The shaft joins a gripper jaw to its pinion and must carry 1.3 N m of torque and a 4 N m side moment. All positions are from its middle. A pinion with a plain 8.93 mm H6 bore covers 5.6 mm either way, and greased iron bushes of 9 mm bore follow, out to 9.3 mm. The jaw's two legs begin at 10.7 mm; each has a slot 5.6 mm wide with its floor at 13 mm. An M3 screw with a 3.96 mm shoulder enters each end, its shoulder stopping at 11.35 mm and its tip at 6.35 mm. The shaft goes in from one side, after bushes and pinion are in place, and must leave the jaw's angle free until then. Output is 10,000 a year.

Because it enters from one side through both bushes and the pinion, the shaft has no collar. One ground diameter, 8.96 mm h6, serves all three: 0.04 mm loose in the bushes and 0.03 mm tight in the pinion. The press fit holds at any angle. The ends are 8.85 mm, so they slip through the pinion ahead of the press, and a short ramp leads on.

It is turned from 42CrMo4 bar, induction hardened between the flats, and ground centreless.

Each end has two milled flats, 2.6 mm long and 5.65 mm apart, 0.05 mm tight in the jaw's slot, so the jaw cannot turn on the shaft. The length of 25.9 mm leaves 0.1 mm between the slots' floors. A 0.5 mm chamfer leads the legs on.

In each end a 4 mm seat, 1.6 mm deep, locates the screw's shoulder and takes its preload on steel. Below the seat the hole is drilled 3 mm wide for another 0.8 mm, so that the run-out of the screw's thread cannot keep the shoulder off its seat. The M3 thread runs from there, 2.4 mm deep, to 7.5 mm deep.

The model, in CadQuery:

```python
"""Pivot shaft."""

import math
import cadquery as cq

EDGE_BREAK = 0.3
SCREW_M = 3
SCREW_DRILL_D = 2.5
BUSH_BORE = 9  # the pressing mandrel burnishes it back to size
JOURNAL_PLAY = 0.04
SHAFT_PILOT_D = 8.85  # the ends slip into the pinion ahead of the press fit
SHAFT_RAMP = 0.5
SHAFT_END_PLAY = 0.1  # between the keyseats' floors
SHAFT_CHAMFER = 0.5  # leads the jaw's legs over the ends
TONGUE_L = 2.6
TONGUE_PRESS = 0.05  # tight in the keyseats, by more than both widths scatter; the whole torque at 8 bar on one jaw adds about 45 MPa at their edges
SHAFT_SEAT_DEPTH = 1.6  # for the jaw screw's shoulder
SHAFT_THREAD = 7.5
SHAFT_DRILL_DEPTH = 9
JAW_HOLE_D = 4  # reamed in line for the screws' shoulders
KEYSEAT_W = 5.6
KEYSEAT_SPAN = 26
SHAFT_L = KEYSEAT_SPAN - SHAFT_END_PLAY
TONGUE_W = KEYSEAT_W + TONGUE_PRESS
JOURNAL_D = BUSH_BORE - JOURNAL_PLAY


def tan(degrees):
    return math.tan(math.radians(degrees))


def screw_hole(end, point=140):
    """The jaw screw's hole, down from the shaft's upper end: lead-in, seat, thread, drill and the drill's point."""
    seat, thread, drill = JAW_HOLE_D / 2, SCREW_M / 2, SCREW_DRILL_D / 2
    profile = [
        (0, 0),
        (seat + EDGE_BREAK, 0),
        (seat, EDGE_BREAK),
        (seat, SHAFT_SEAT_DEPTH),
        (thread, SHAFT_SEAT_DEPTH),
        (thread, SHAFT_THREAD),
        (drill, SHAFT_THREAD),
        (drill, SHAFT_DRILL_DEPTH),
        (0, SHAFT_DRILL_DEPTH + drill / tan(point / 2)),
    ]
    return (
        cq.Workplane("XZ")
        .polyline([(r, end - depth) for r, depth in profile])
        .close()
        .revolve(360, (0, 0), (0, 1))
    )


def make_pivot_shaft():
    """One diameter for pinion and bushes; each end has two flats for the jaw, and a seat and thread for its screw."""
    end, pilot = SHAFT_L / 2, SHAFT_PILOT_D / 2
    half = [
        (JOURNAL_D / 2, end - TONGUE_L - SHAFT_RAMP),
        (pilot, end - TONGUE_L),
        (pilot, end - SHAFT_CHAMFER),
        (pilot - SHAFT_CHAMFER, end),
        (0, end),
    ]
    shaft = (
        cq.Workplane("XZ")
        .polyline([(r, -z) for r, z in half[::-1]] + half)
        .close()
        .revolve(360, (0, 0), (0, 1))
    )
    flat_x = (TONGUE_W + JOURNAL_D) / 2
    flats = (
        cq.Workplane("XY", origin=(0, 0, end - TONGUE_L))
        .pushPoints([(-flat_x, 0), (flat_x, 0)])
        .rect(JOURNAL_D, 2 * JOURNAL_D)
        .extrude(TONGUE_L)
    )
    for tool in (flats, screw_hole(end)):
        shaft = shaft.cut(tool).cut(tool.mirror("XY"))
    return shaft


result = make_pivot_shaft()
```
